- The hub-side half of a joint that lets a drone's arm fold down by 90 degrees.
- Datum: arm axis at the joint face. A 40 mm carbon tube comes from inboard and ends 8 mm short of the face. Cables in a 13 mm conduit run through.
- Hinge: 6 mm pin, 34 mm below the axis in the plane of the face, through an 11 mm knuckle on the other half.
- The other half has a spigot 35 mm across and 2.5 mm long.
- Latch: an 8 mm cross barrel, 8 mm inboard and 35 mm above the axis, with a 4 mm link pulling 540 N outward. The handle's sprung ball rests 15 mm inboard, 5.5 mm to one side, at barrel height.
- Lift: 216 N at 550 mm outboard. Folded, the other half's heel presses up with 2.75 kN, 10 mm above the pin and up to 20 mm inboard of it.
- Outdoors; 1,500 a year.

Latch, tube and hinge lie above one another, so one extruded section in 6061-T6 holds all three: a 46 mm ring with a rib on top and one below. Pieces are sawn off and milled to their side profile, then anodised. Most of the metal between the ribs never has to be cut.

The tube is bonded in a 40.2 mm bore 54 mm long. Lift bends it there with 126 N m, which presses the bond with about 6.5 MPa. Cross holes of 4.1 mm allow rivets as a second hold. Toward the face the bore narrows to 31 mm, which leaves metal behind the face and lets the conduit through.

Below, a fork of 11.2 mm takes the knuckle. Its cheeks are 5.4 mm thick. Lift presses the faces together at the top, about at latch height, and pulls at the pin 69 mm below: 119 N m over 69 mm is 1.72 kN, so each bears with 27 MPa. Folded, the heel's 2.75 kN loads them more, with 42 MPa. The fork's floor is the stop for the heel. A recess of 35.4 x 3 mm receives the spigot. On top, a 5 mm slot lets the link swing up, and a 2 mm dimple catches the ball.

CAD program (OpenSCAD, mm):

```openscad
// Inner socket.

$fn = 96;
eps = 0.01;

BOND_BORE = 40.2;
PIN_HOLE_D = 4.1;
SOCKET_D = 46;
SOCKET_L = 62;
SOCKET_NECK = 8;
SOCKET_WAY = 31;
RIVET_X = 48;
SPINE = 24;
RIB_TOP_W = 18;
RIB_LOW_W = 22;
RIB_BLEND = 3.2;
SPIGOT_D = 35;
SPIGOT_H = 2.5;
SPIGOT_PLAY = 0.4;
SPIGOT_LEAD = 0.5;
WAY_CHAMFER = 1;
HINGE_Z = -34;
HINGE_D = 6;
KNUCKLE_R = 8;
KNUCKLE_W = 11;
KNUCKLE_PLAY = 0.1;
GUSSET_L = 17;
LATCH_Z = 35;
LINK_X = -8;
LINK_SLOT = 5;
BARREL_D = 8;
LUG_R = 7;
CATCH_Y = 5.5;
CATCH_HOLE = 2;

LUG_TOP = LATCH_Z + LUG_R;
RIB_LOW = HINGE_Z - KNUCKLE_R;

SECTION_BLEND = 2;
LUG_CORNER = 5;
GUSSET_TOE = -6;
BOND_CHAMFER = 0.5;
SPIGOT_DEPTH = SPIGOT_H + 0.5;

// Stands a profile or a cylinder square to the arm, with y across and z up.
module across(x) {
    translate([x, 0, 0]) rotate([90, 0, 90]) children();
}

// A plain hole right through from side to side.
module cross_bore(x, z, d) {
    translate([x, 0, z]) rotate([90, 0, 0])
        cylinder(d = d, h = 2 * SOCKET_D, center = true);
}

// The extrusion that the socket is cut from: a ring with ribs for latch and hinge.
module socket_section() {
    difference() {
        offset(r = -SECTION_BLEND) offset(delta = SECTION_BLEND) {
            circle(d = SOCKET_D);
            translate([-RIB_TOP_W / 2, 0]) square([RIB_TOP_W, LUG_TOP]);
            translate([-RIB_LOW_W / 2, RIB_LOW]) square([RIB_LOW_W, -RIB_LOW]);
        }
        circle(d = SOCKET_WAY);
    }
}

module latch_lug() {
    left = LINK_X - LUG_R;
    hull() {
        polygon([[0, 0], [0, LUG_TOP], [left + LUG_CORNER, LUG_TOP], [left, 0]]);
        translate([left + LUG_CORNER, LUG_TOP - LUG_CORNER]) circle(LUG_CORNER);
    }
}

// The gusset ends flush with the socket's face at x = 0.
module hinge_gusset() {
    slope = atan2(-SPINE - RIB_LOW, GUSSET_L + GUSSET_TOE);
    intersection() {
        hull() {
            polygon([[0, 0], [-GUSSET_L, 0], [-GUSSET_L, -SPINE], [0, RIB_LOW]]);
            translate([GUSSET_TOE + LUG_CORNER * tan(slope / 2), RIB_LOW + LUG_CORNER])
                circle(LUG_CORNER);
        }
        translate([-SOCKET_L, RIB_LOW - 1]) square([SOCKET_L, 1 - RIB_LOW]);
    }
}

module knuckle() {
    flat = 0.1;
    hull() {
        translate([-1, RIB_LOW]) square([1 + flat, 2 * KNUCKLE_R]);
        for (z = [-flat, flat])
            translate([flat, HINGE_Z + z]) circle(KNUCKLE_R - flat);
    }
}

// The socket seen from the side.
module socket_side() {
    difference() {
        union() {
            offset(r = -RIB_BLEND) offset(delta = RIB_BLEND) {
                translate([-SOCKET_L, -SPINE]) square([SOCKET_L, 2 * SPINE]);
                latch_lug();
                hinge_gusset();
            }
            knuckle();
        }
        // relief over the knuckle
        translate([0, HINGE_Z + KNUCKLE_R + RIB_BLEND]) circle(RIB_BLEND);
    }
}

module socket() {
    difference() {
        intersection() {
            across(-SOCKET_L - 1)
                linear_extrude(SOCKET_L + KNUCKLE_R + 2) socket_section();
            rotate([90, 0, 0])
                linear_extrude(2 * SOCKET_D, center = true) socket_side();
        }
        across(-SOCKET_L - eps)
            cylinder(d = BOND_BORE, h = SOCKET_L - SOCKET_NECK + eps);
        across(-SOCKET_L - eps)
            cylinder(r1 = BOND_BORE / 2 + BOND_CHAMFER + eps, r2 = BOND_BORE / 2,
                     h = BOND_CHAMFER + eps);
        cross_bore(-RIVET_X, 0, PIN_HOLE_D);
        cross_bore(0, HINGE_Z, HINGE_D);
    }
}

difference() {
    socket();

    // hinge fork
    fork_w = KNUCKLE_W + 2 * KNUCKLE_PLAY;
    translate([-SOCKET_L - 1, -fork_w / 2, -SPINE - 30])
        cube([2 * SOCKET_L, fork_w, 30]);

    // link slot
    translate([-SOCKET_L - 1, -LINK_SLOT / 2, LATCH_Z - 5.5])
        cube([2 * SOCKET_L, LINK_SLOT, 30]);
    cross_bore(LINK_X, LATCH_Z, BARREL_D);

    // spigot seat, with its lead and the chamfer of the way behind it
    spigot_r = (SPIGOT_D + SPIGOT_PLAY) / 2;
    across(-SPIGOT_DEPTH) cylinder(r = spigot_r, h = SPIGOT_DEPTH + eps);
    across(-SPIGOT_LEAD)
        cylinder(r1 = spigot_r, r2 = spigot_r + SPIGOT_LEAD + eps, h = SPIGOT_LEAD + eps);
    across(-SPIGOT_DEPTH - WAY_CHAMFER)
        cylinder(r1 = SOCKET_WAY / 2, r2 = SOCKET_WAY / 2 + WAY_CHAMFER + eps,
                 h = WAY_CHAMFER + eps);

    // for the catch's ball
    translate([0, CATCH_Y, LATCH_Z]) across(LINK_X - LUG_R - eps)
        cylinder(d = CATCH_HOLE, h = 1.5 + eps);
}
```
